This is the underside and equipment deck of a small outdoor robot. Datum: ground, centre of the robot; x across, y along, z up (mm).

- Two side plates rest on it, outer faces at x ±110. Their seats run at z 100 to y ±80.1, then fall at 40° to z 50 at y ±139.7.
- M5 screws at x ±96.5: (y, z) = (±55, 100), (±99.8, 83.5), (±121.2, 65.5), (±147.5, 50), (±177.5, 50).
- It locates both plates across, through their 4.2 mm wide slots at (±96.5, ±68).
- End panels' inner faces: y ±188.
- Circuit board: underside z 108, six M4 points, x 20.5 and 79.5, y 0 and ±68.
- Battery tray, 84 x 72, centred (−42, −40): two M4 studs, y ±22 from centre; 20 mm strap across.
- Payload: 1.5 kg, 75 x 55, centred (−38, 37); M4 grid 4 x 3 at 20, or 20 mm straps.
- Ground clearance: 80 midway.
- 500 a year.

The seats already describe an arch, so one 2 mm aluminium sheet with four bends follows them from below. At 500 a year, laser cutting and bending need no special tool, and the powder coat suits outdoor use. The underside of the deck is at 98 mm, well above the 80 mm asked.

The ends stop at y ±187.5, which leaves 0.5 mm to each end panel. Screw holes are 5.8 mm, so bend scatter does not stop the M5 screws.

The deck has 4.5 mm holes for four pressed-in pilot pins, and 7.1 mm holes for six standoffs that lift the board to z 108. Strap slots are 22 × 3 mm: two for the battery, six round the payload. The slots cost the most strength. Near mid-span two of them leave 115 mm of the 159 mm deck. The payload's 15 N over the 193 mm between screw rows gives 720 N mm / 77 mm³ = 9 MPa, so no ribs are needed.

The part in CadQuery (millimetres):

```python
"""Floor. Follows the arch from below; its top is the deck for battery, board and payload."""

from math import cos, radians, sin, tan
import cadquery as cq

SHEET = 2
BEND_R = 2
BODY_W = 220
BODY_L = 380
BELLY_Z = 48
SLOPE = 40  # of the arch's flanks
ARCH_Z = 98
FOOT_Y = 139  # where the arch starts to rise
FLOOR_GAP = 0.5  # floor to each end panel
CORNER_R = 2
ARCH_Y = FOOT_Y - (ARCH_Z - BELLY_Z) / tan(radians(SLOPE))
M5_WIDE = 5.8
M4_CLEAR = 4.5
SCREW_X = 96.5
FOOT_FLANGE_PITCH = 30  # of the two screws at each end of a side plate's flange
FOOT_FLANGE_Y = 162.5
FLANK_FLANGE_PITCH = 28
DECK_FLANGE_PITCH = 110  # the same
PILOT_HOLE_D = 4.5
PILOT_PITCH = 136
BATTERY_SIZE = (78, 66, 23)
BATTERY_AT = (-42, -40)
TRAY_PLAY = 1
STUD_PITCH = 44
TRAY_L = BATTERY_SIZE[0] + 2 * (TRAY_PLAY + SHEET)
STRAP_T = 1.5
STRAP_SLOT = (22, 3)
BAY_AT, BAY_SLOT_SPAN, BAY_STRAP_PITCH, BAY_GRID = (-38, 37), (88, 66), 36, (20, 20, 4, 3)
BOARD_AT = (50, 0)
BOARD_GRID = (59, 68, 2, 3)
STANDOFF_D = 7.1


def facing(y, z, angle):
    """A panel's outer face through (y, z), its normal leaning from +z toward -y (the front) by angle."""
    return cq.Plane(origin=(0, y, z), xDir=(1, 0, 0), normal=(0, -sin(radians(angle)), cos(radians(angle))))


def paired(y, z, angle, pitch):
    """A flange's seat in the front half, and its mirror image in the rear half."""
    return [(facing(y, z, angle), pitch), (facing(-y, z, -angle), pitch)]


FLOOR_SEATS = [
    (facing(0, ARCH_Z, 180), DECK_FLANGE_PITCH),
    *paired(-(FOOT_Y + ARCH_Y) / 2, (BELLY_Z + ARCH_Z) / 2, 180 + SLOPE, FLANK_FLANGE_PITCH),
    *paired(-FOOT_FLANGE_Y, BELLY_Z, 180, FOOT_FLANGE_PITCH),
]


def mirrored(half):
    """A line of (y, z) points in the front half, run on through the rear half."""
    return [*half, *[(-y, z) for y, z in reversed(half)]]


END_Y = BODY_L / 2 - SHEET - FLOOR_GAP
MITRE = SHEET * tan(radians(SLOPE / 2))  # shift of a bend's corner through the sheet
FLOOR_LINE = mirrored([(-END_Y, BELLY_Z), (-FOOT_Y, BELLY_Z), (-ARCH_Y, ARCH_Z)])
TOP_LINE = mirrored([(-END_Y, BELLY_Z + SHEET), (-FOOT_Y - MITRE, BELLY_Z + SHEET), (-ARCH_Y - MITRE, ARCH_Z + SHEET)])


def bent_sheet():
    """The floor's sheet with its four bends, before any holes."""
    sheet = cq.Workplane("YZ").polyline(FLOOR_LINE + TOP_LINE[::-1]).close().extrude(BODY_W / 2, both=True)
    for below, above in zip(FLOOR_LINE[1:-1], TOP_LINE[1:-1]):
        outer, inner = (below, above) if below[1] == BELLY_Z else (above, below)
        sheet = sheet.edges(cq.selectors.NearestToPointSelector((0, *outer))).fillet(BEND_R + SHEET)
        sheet = sheet.edges(cq.selectors.NearestToPointSelector((0, *inner))).fillet(BEND_R)
    return sheet


def deck(x=0, y=0):
    """Workplane on the underside of the deck, centred on (x, y)."""
    return cq.Workplane("XY", origin=(x, y, ARCH_Z))


def strap_slots(at, places, size):
    """Rounded slots through the deck, at places around a centre."""
    return deck(*at).pushPoints(places).rect(*size).extrude(SHEET).edges("|Z").fillet(1)


def deck_cutouts():
    """Slots and holes in the deck."""
    tray_x = (TRAY_L + STRAP_T) / 2
    bay_x, bay_y = BAY_SLOT_SPAN[0] / 2, BAY_SLOT_SPAN[1] / 2
    bay_places = [(x, y) for x in (-bay_x, bay_x) for y in (-BAY_STRAP_PITCH / 2, BAY_STRAP_PITCH / 2)]
    return [
        strap_slots(BATTERY_AT, [(-tray_x, 0), (tray_x, 0)], STRAP_SLOT[::-1]),
        deck(*BATTERY_AT).pushPoints([(0, -STUD_PITCH / 2), (0, STUD_PITCH / 2)]).circle(M4_CLEAR / 2).extrude(SHEET),
        strap_slots(BAY_AT, bay_places, STRAP_SLOT[::-1]),
        strap_slots(BAY_AT, [(0, -bay_y), (0, bay_y)], STRAP_SLOT),
        deck(*BAY_AT).rarray(*BAY_GRID).circle(M4_CLEAR / 2).extrude(SHEET),
        deck(*BOARD_AT).rarray(*BOARD_GRID).circle(STANDOFF_D / 2).extrude(SHEET),
        deck().rarray(2 * SCREW_X, PILOT_PITCH, 2, 2).circle(PILOT_HOLE_D / 2).extrude(SHEET),
    ]


floor = bent_sheet().edges("|Z").fillet(CORNER_R)
for seat, pitch in FLOOR_SEATS:
    floor = floor.cut(cq.Workplane(seat).rarray(2 * SCREW_X, pitch, 2, 2).circle(M5_WIDE / 2).extrude(-SHEET))
for cutout in deck_cutouts():
    floor = floor.cut(cutout)

result = floor
```
